A tug of 100 N on the supply cable of a wall outlet must not reach its terminals, so this part holds the cable's sheath down in a saddle, and 100,000 are needed a year. With the tops of two 8 mm bosses as datum, the saddle between them has a 10 mm radius and is 7.5 mm deep, so cables of 9 to 16 mm stand 1.5 to 8.5 mm proud; two 3.5 × 22 mm screws, 29 mm apart, go down into the bosses and together have to press with about 125 N, taking friction of 0.4 on both sides of the sheath.

A straight bar suits every cable size, because the screws simply stop where the sheath resists. It is 39 × 10 × 4 mm with rounded ends and 4 mm holes for the screws.

Pressed in the middle, the bar sees 125 × 29 / 4 = 906 N mm, which gives roughly 40 to 50 MPa. That is high for plain polyamide over years, so it is moulded in the glass-filled grade, which also keeps it insulating.

Two grooves 1.5 mm deep on the underside leave three ribs, each 2 mm wide. They run across the cable and bite into its sheath, so the grip doesn't rest on friction alone, and they keep most of the bar's bending stiffness. At 16 mm of cable the screws still reach 9.5 mm into the bosses. The underside is the parting face, and grooves and holes draw straight out. The grip itself has to be proved by a pull test.

The model, in CadQuery:

```python
"""Cable clamp."""

import cadquery as cq

DRAFT = 0.6
CLEAR_D = 3.9
CLAMP_PITCH = 29
CLAMP_W = 10
CLAMP_T = 4
SADDLE_R = 10
CLAMP_HOLES = [(0, side * CLAMP_PITCH / 2) for side in (-1, 1)]


clamp = (
    cq.Workplane("XY")
    .slot2D(CLAMP_PITCH + CLAMP_W, CLAMP_W, 90)
    .extrude(CLAMP_T, taper=2)
    # two grooves leave three ribs that bite the sheath
    .rarray(4, 1, 2, 1)
    .rect(2, 2 * SADDLE_R)
    .cutBlind(1.5, taper=5)
    .pushPoints(CLAMP_HOLES)
    .circle(CLEAR_D / 2 + 0.05)
    .cutBlind(CLAMP_T, taper=DRAFT)
)

result = clamp
```
